We need a cam that drives a switch rotor fully to ON or OFF and holds it there. The rotor turns 70° between the two. Its blades clear the contacts 33° from ON, and the change-over point should come soon after that. On the way to ON the cam must overcome 1.8 N·m of blade friction.

The cam sits on a 12 mm square shaft with 1.5 mm corner radii, in an axial space of 11.7 mm. Two hardened rollers, 11 mm in diameter and 11 mm long, press on it from opposite sides, each guided straight toward the axis and lined up with a flat of the square at ON. Each spring gives 110 N with the roller's centre 13.3 mm from the axis, and 61 N more for each millimetre outward. Life is 8,000 operations, at 20,000 cams a year.

Two resting places and one crest mean that each roller needs three lobes: it lies between two at ON, crosses the middle one and lies between the next two at OFF. With opposed rollers that makes six lobes, each 6.5 mm in diameter on an 8.5 mm radius.

The middle lobe passes the roller at 40°, 7° after the blades clear the contacts. From ON it lifts each roller 3.9 mm. The two springs store 1.8 J over 0.70 rad, an average of 2.6 N·m against the 1.8 of friction.

The profile is the same through its 11.5 mm thickness, which suits sintering; hardening to 50 HRC resists the rollers. Flats 15.5 mm apart let the rollers settle on the lobes at ON and leave 1.7 mm of wall beside the 12.1 mm square bore. Four lobes lie over the square's corners, where the wall would otherwise be thinnest.

The cam also slides onto the square turned over, and the rotor then rests at 60°, 10° short of OFF. So a pressed dimple, 1.5 mm across and 0.3 mm deep, marks the face that is outward at assembly, the upper one in the program. It is centred on one of the two lobes over the square's flats, which leaves 1.6 mm to the bore; centred on any of the other four, it would break into a corner of the bore. The dimple must also lie well away from the rollers' line at ON, 80° from it. If it lies only 10° from that line, the cam is a quarter turn out on the square, and the rotor can rest at 30° with its blades still touching the contacts.

The part in CadQuery (millimetres):

```python
"""Detent cam. Each roller lies between two lobes at ON and at OFF, and crosses the middle one.

Drawn at ON, with the rollers' line at 74° to x; seen from +z, it turns anticlockwise to OFF.
"""

import cadquery as cq

PLAY = 0.2
ROTOR_TURN = 70
SQUARE = 12
CAM_D, CAM_AF, CAM_T, LOBE_D, LOBE_AT, CREST = 18, 15.5, 11.5, 6.5, 8.5, 40
DETENT_ANGLE = 74
MARK_D, MARK_DEPTH = 1.5, 0.3


def square(play=0):
    """The drive shaft's square; with play, the cam's bore."""
    return cq.Workplane().box(SQUARE + play, SQUARE + play, CAM_T).edges("|Z").fillet(1.5)


base = cq.Workplane("XY", origin=(0, 0, -CAM_T / 2))

star = base.circle(CAM_D / 2).extrude(CAM_T)
star = star.intersect(base.rect(CAM_AF, 2 * CAM_D).extrude(CAM_T))
for lobe in (-CREST, CREST, 2 * ROTOR_TURN - CREST):
    star = star.union(base.polarArray(LOBE_AT, -lobe, 360, 2).circle(LOBE_D / 2).extrude(CAM_T))

# A dimple shows the face that goes outward; it lies on a lobe over a flat of the square, clear of the bore.
mark = (
    cq.Workplane("XY", origin=(LOBE_AT, 0, CAM_T / 2))
    .circle(MARK_D / 2)
    .extrude(-MARK_DEPTH)
    .rotate((0, 0, 0), (0, 0, 1), CREST - 2 * ROTOR_TURN)
)

part = (
    star.edges("|Z")
    .filter(lambda e: e.Center().Length < LOBE_AT + LOBE_D / 3)
    .fillet(1)
    .cut(square(PLAY / 2))
    .cut(mark)
    .rotate((0, 0, 0), (0, 0, 1), DETENT_ANGLE)
)

result = part
```
